- Yoke by which two air cylinders move a hollow rod, with the inserting blades on its far end, 90 mm forward. 40 a year.
- Datum: the rod's axis.
- Hollow rod: 45 mm seat, with a 50 mm shoulder in front and an M45 nut behind. On top, a 4 mm pin stands out of the seat to radius 26.5. It must keep the blades from turning.
- Cylinders: piston rods 125 mm to the left and right, each with an M12 thread 24 mm long behind a 16 mm shoulder, and a nut 6 mm high. Each pulls with 630 N. They must not force the hollow rod out of its bushes' line.
- 36 push rods, 5 × 5 mm, slide through the plate at radius 59.6, one every 10° from the top. They are thin and need steadying.
- A 40 mm ball screw runs 120 mm above the axis.
- Dry hall.

Two pulls of 630 N have to reach a rod in the middle, past a ring of 36 sliding rods. A flat plate does that: S355, 16 mm thick, outline by laser, then bored and drilled in one set-up.

The middle has a radius of 73 mm, enough to surround the push rods' holes, and tapers to 20 mm round each cylinder. It stays 26 mm clear of the ball screw.

- **Push rods:** a 5 mm square is 7.1 mm across its corners, so drilled 8 mm holes guide it. 2.4 mm remain between them.
- **Hollow rod:** shoulder and nut clamp the plate. A broached keyway, 4.02 mm wide, fits the pin and fixes the angle.
- **Cylinders:** 13.5 mm holes leave the piston rods room to settle, so they don't push the hollow rod off its line.

With plate and nut, 22 of the thread's 24 mm are used. Through the middle, 630 × 125 / (82.5 × 16² / 6) = 22 MPa.

The part in build123d (millimetres):

```python
"""Blade plate."""

from math import acos, atan2, cos, degrees, radians, sin, sqrt
from build123d import *

def polar(r, angle):
    return r * cos(radians(angle)), r * sin(radians(angle))


def ring(d, count, start=0):
    return [polar(d / 2, start + 360 * k / count) for k in range(count)]


def grid(us, vs):
    return [(u, v) for u in us for v in vs]


def both(size):
    return -size, size


def about(centres, points):
    return [(cu + u, cv + v) for cu, cv in centres for u, v in points]


CLEAR = {3: 3.4, 4: 4.5, 5: 5.5, 6: 6.6, 8: 9, 10: 11, 12: 13.5, 16: 17.5}
SLOTS = 36
CHANNEL_R = 57
CHANNEL = 5.2
HOLDER_PIN_R = 18.5
ROD_WAY = 8
ROD_R = CHANNEL_R + CHANNEL / 2
BLADE_CYLINDERS, BLADE_PLATE_T = grid(both(125), [0]), 16
HOLLOW_SEAT = 45
ORIGIN = [(0, 0)]
CUT = Mode.SUBTRACT


def disc(d, z0, z1, at=ORIGIN, on=Plane.XY, mode=Mode.ADD):
    with Locations(*[on.location * Pos(u, v, (z0 + z1) / 2) for u, v in at]):
        Cylinder(d / 2, abs(z1 - z0), mode=mode)


def bore(d, z0, z1, at=ORIGIN, on=Plane.XY):
    disc(d, z0, z1, at, on, CUT)


def prism(sketch, z0, z1, on=Plane.XY, mode=Mode.ADD):
    extrude(on.offset(z0) * sketch, amount=z1 - z0, dir=on.z_dir, mode=mode)


def outline(*points):
    with BuildSketch() as sketch:
        with BuildLine():
            Polyline(*points, close=True)
        make_face()
    return sketch.sketch


def wrapped(*circles):
    """Arcs and tangents round circles (u, v, r), which are given anticlockwise."""
    pairs = list(zip(circles, circles[1:] + circles[:1]))
    normals = [degrees(atan2(b[1] - a[1], b[0] - a[0]) - acos((a[2] - b[2]) / sqrt((b[0] - a[0]) ** 2 + (b[1] - a[1]) ** 2))) for a, b in pairs]

    def rim(circle, angle):
        return about([circle[:2]], [polar(circle[2], angle)])[0]

    with BuildSketch() as sketch:
        with BuildLine():
            for k, (a, b) in enumerate(pairs):
                start, end = normals[k - 1], normals[k]
                ThreePointArc(rim(a, start), rim(a, start + (end - start) % 360 / 2), rim(a, end))
                Line(rim(a, end), rim(b, end))
        make_face()
    return sketch.sketch


def pin_way():
    return outline((-2.01, 0), (2.01, 0), (2.01, HOLDER_PIN_R + 8.5), (-2.01, HOLDER_PIN_R + 8.5))


with BuildPart() as plate:
    prism(wrapped((*BLADE_CYLINDERS[1], 20), (0, 1, 73), (*BLADE_CYLINDERS[0], 20), (0, -1, 73)), 0, BLADE_PLATE_T)
    bore(HOLLOW_SEAT + 0.1, 0, BLADE_PLATE_T)
    prism(pin_way(), 0, BLADE_PLATE_T, mode=CUT)
    bore(ROD_WAY, 0, BLADE_PLATE_T, ring(2 * ROD_R, SLOTS))  # steadies the push rods
    bore(CLEAR[12], 0, BLADE_PLATE_T, BLADE_CYLINDERS)

result = plate.part
```
